A toothed belt drives a slide front to back, and its idler needs a firm stand at the front. The same stand stops the slide. We need 300 a year.

Set the origin on the deck, midway between two M4 countersunk screws at x ±7 that come up 10 mm through it; y points to the rear.
- The idler turns about a vertical M5 screw at x -4, y 2. Its lower washer rests at z 55, and the belt runs at z 61.
- The slide's front face must stop at y 15, on a buffer 8 mm long with an M3 stud 6 mm long, at x 0, z 24.
- A guide rail ends at y 8, and the hood's inside is at y -10. Sideways there is room from x -14 to 22.

Both belt strands together pull 100 N to the rear. A stalled motor pushes 63 N on the buffer.

Stiffness decides this part, since a post that leans slackens the belt. A solid block of 6061-T6, 25 x 14 x 55 mm, bends 100 x 61³ / (3 x 69,000 x 5,717) = 0.02 mm at the belt. Stress at the foot is 6,100 / 817 = 7.5 MPa before the screw holes are taken off.

The 14 mm depth puts the rear face at y 7, where the 8 mm buffer meets the slide at y 15. It also leaves 1 mm to the rail and 3 mm to the hood.

The belt tries to tip the post over its rear edge, 7 mm from the screws: 6,100 / 7 = 870 N, shared by two M4 screws. Their threads are 12 mm deep in the aluminium.

The top has an M5 thread 11 mm deep for the idler, the rear an M3 thread 8 mm deep for the buffer. It is sawn from bar, milled on the ends, drilled from three sides and anodised.

The model, in CadQuery:

```python
"""Idler post."""

import math
import cadquery as cq

Z = (0, 0, 1)
FRONT = (0, -1, 0)
DOWN = (0, 0, -1)
SIDES = (-1, 1)
PITCH = {2.5: 0.45, 3: 0.5, 4: 0.7, 5: 0.8, 6: 1, 8: 1.25, 10: 1.5}
DRILL_POINT = 140

FRAME_Z = 199
FRAME_T = 10
FIELD_Y = 80
OVERRUN = 2
Y_REACH = FIELD_Y / 2 + OVERRUN
BEAM_Y = -170
GUIDE_H = 13
RAIL_SEAT = 1
RAIL_Z = FRAME_Z + FRAME_T - RAIL_SEAT
BEAM_Z = RAIL_Z + GUIDE_H
BEAM_H = 24
BEAM_FRONT = -16
BUFFER_L = 8
X_RAIL_Z = BEAM_Z + BEAM_H / 2
IDLER_H = 10
Y_BELT_X = 90
Y_IDLER_Y = -241
Y_BELT_Z = 270
POST_X, POST_W, POST_D, POST_H, POST_SCREW_X = 94, 25, 14, Y_BELT_Z - IDLER_H / 2 - 1 - FRAME_Z - FRAME_T, 7
POST_Y = BEAM_Y - Y_REACH + BEAM_FRONT - BUFFER_L - POST_D / 2


def tapped(at, way, screw, depth):
    """A cutter for blind tapped holes: their mouths, the way they run in, the thread and its depth."""
    core = round(screw - PITCH[screw], 1)
    core_depth = depth + 3 * PITCH[screw]
    tip = core_depth + core / 2 / math.tan(math.radians(DRILL_POINT / 2))
    cutter = (
        cq.Workplane("XZ")
        .polyline([
            (0, 0), (screw / 2, 0), (screw / 2, depth),
            (core / 2, depth), (core / 2, core_depth), (0, tip),
        ])
        .close()
        .revolve(360, (0, 0, 0), (0, 1, 0))
        .val()
    )
    holes = cq.Workplane("XY")
    for p in at:
        holes = holes.add(cutter.moved(cq.Plane(origin=p, normal=way).location))
    return holes.combine()


post = (
    cq.Workplane("XY")
    .box(POST_W, POST_D, POST_H, centered=(True, True, False))
    .cut(tapped([(Y_BELT_X - POST_X, Y_IDLER_Y - POST_Y, POST_H)], DOWN, 5, 11))
    .cut(tapped([(s * POST_SCREW_X, 0, 0) for s in SIDES], Z, 4, 12))
    .cut(tapped([(0, POST_D / 2, X_RAIL_Z - FRAME_Z - FRAME_T)], FRONT, 3, 8))
)

result = post
```
